- Carries the magnet rotor of a 300 W servo motor: 3,000 rpm, 2.9 Nm at peak.
- All positions run from the motor's mounting face, plus toward the rear.
- Output end: 11 mm across, ending at -30 mm, with a 4 x 4 x 12 mm key centred at -13.5 mm. The driven hub clamps here.
- Front bearing 6202, bore 15 mm, from 2 to 13 mm; it fixes the rotor lengthwise.
- Rotor core, bore 17 mm, from 31 to 81 mm, with a 3 mm balancing plate against each end, bore 17.02 mm. All three are pressed on from the rear.
- Rear bearing 6201, bore 12 mm, from 99 to 109 mm.
- Encoder coupling: a 10 mm disc from 110.4 mm on, with a slot 4 mm deep that grips a 2.5 mm tang.
- 3,000 a year.

Peak torque stresses the 11 mm end by only 16 × 2.9 Nm / (π × 11³ mm³) = 11 MPa before the keyway, so plain C45 is enough. The neighbours' bores set most diameters.

The shaft is turned from bar. A 20 mm collar from 13 to 28 mm is its largest part: the front bearing stops against one side and the first balancing plate against the other. Behind it the diameters fall from 17 to 15, 12 and 10 mm, so core, plates and rear bearing all slide on from the rear.

The core's seat is 17.05 mm across, to grip the pack. Both bearing seats are ground 0.01 mm over their bores. A circlip groove ahead of the front bearing locks it to the collar.

The keyway is 2.5 mm deep. At the rear, two milled flats leave the 2.5 mm tang, 4 mm long, with 0.4 mm lead-ins that help it find the coupling's slot.

The part in CadQuery (millimetres):

```python
"""Rotor shaft."""

import cadquery as cq

SEAT = 0.01  # a k5 bearing seat is this much over the bore, and the output end this much under 11 mm
B6202 = (15, 35, 11)
B6201 = (12, 32, 10)
FLANGE_T = 16
FRAME_L = 91
FRONT_BEARING_Z = 2
REAR_BEARING_Z = -8
X_FRAME = FLANGE_T
X_BRACKET = X_FRAME + FRAME_L
SHEET, LAYERS = 0.5, 100
STACK = SHEET * LAYERS
X_STACK = 31
SHAFT_D, SHAFT_OUT, MOTOR_KEY, MOTOR_KEY_X = 11, 30, (4, 12), -13.5
CORE_SEAT = 17.05
PLATE_T = 3
TANG_W, TANG_H, TANG_EDGE, X_TANG = 2.5, 4, 0.4, 110
COUPLING_D = 10


def steps(z, *runs, edge):
    """A turned contour as (diameter, z) points from z through (diameter, end) runs; its outer edges are chamfered."""
    points = []
    for k, (d, end) in enumerate(runs):
        before, after = (runs[j][0] if 0 <= j < len(runs) else d - 99 for j in (k - 1, k + 1))
        lead, tail = (max(0, min(edge, (d - other) / 4, (end - z) / 4)) for other in (before, after))
        points += [(d - 2 * lead, z), (d, z + lead)] if lead else [(d, z)]
        points += [(d, end - tail), (d - 2 * tail, end)] if tail else [(d, end)]
        z = end
    return points


FLANGE_GROOVE = (37, FRONT_BEARING_Z + B6202[2], 1.6)  # not cut here: the circlip groove in the front bearing's housing (diameter, start, width); the collar begins level with its start
X_REAR_BEARING = X_BRACKET + REAR_BEARING_Z
X_CORE_SEAT = X_STACK - PLATE_T
ROTOR_SHAFT = steps(-SHAFT_OUT, (SHAFT_D - SEAT, -1.5), (B6202[0] + SEAT, FLANGE_GROOVE[1]), (20, X_CORE_SEAT), (CORE_SEAT, X_STACK + STACK + PLATE_T + 1),
                    (15, X_REAR_BEARING), (B6201[0] + SEAT, X_REAR_BEARING + B6201[2] + 0.5), (COUPLING_D, X_TANG + TANG_H), edge=0.4)
ROTOR_GROOVE = (14.3, FRONT_BEARING_Z - 1.1, 1.1)  # DIN 471, 15
MOTOR_KEY_DEPTH = 2.5


def tang_cuts(tip, way):
    """Both flats of a tang that lies along x and ends at z = tip, with their lead-ins; way is 1 if it points to +z."""
    half, root = TANG_W / 2, tip - way * TANG_H
    return (
        cq.Workplane("YZ")
        .polyline([(half - TANG_EDGE, tip), (half, tip - way * TANG_EDGE), (half, root), (COUPLING_D, root), (COUPLING_D, tip)])
        .close()
        .extrude(COUPLING_D, both=True)
        .mirror("XZ", union=True)
    )


groove_d, groove_z, groove_width = ROTOR_GROOVE
groove = (
    cq.Workplane("XY", origin=(0, 0, groove_z))
    .circle(20 / 2)
    .circle(groove_d / 2)
    .extrude(groove_width)
)

keyway = (
    cq.Workplane("YZ", origin=(SHAFT_D / 2 - MOTOR_KEY_DEPTH, 0, 0))
    .center(0, MOTOR_KEY_X)
    .slot2D(MOTOR_KEY[1], MOTOR_KEY[0], 90)
    .extrude(5)
)

shaft = (
    cq.Workplane("XZ")
    .polyline([(0, -SHAFT_OUT)] + [(d / 2, z) for d, z in ROTOR_SHAFT] + [(0, X_TANG + TANG_H)])
    .close()
    .revolve(360, (0, 0, 0), (0, 1, 0))
    .cut(groove)
    .cut(keyway)
    .cut(tang_cuts(X_TANG + TANG_H, 1))
)

result = shaft
```
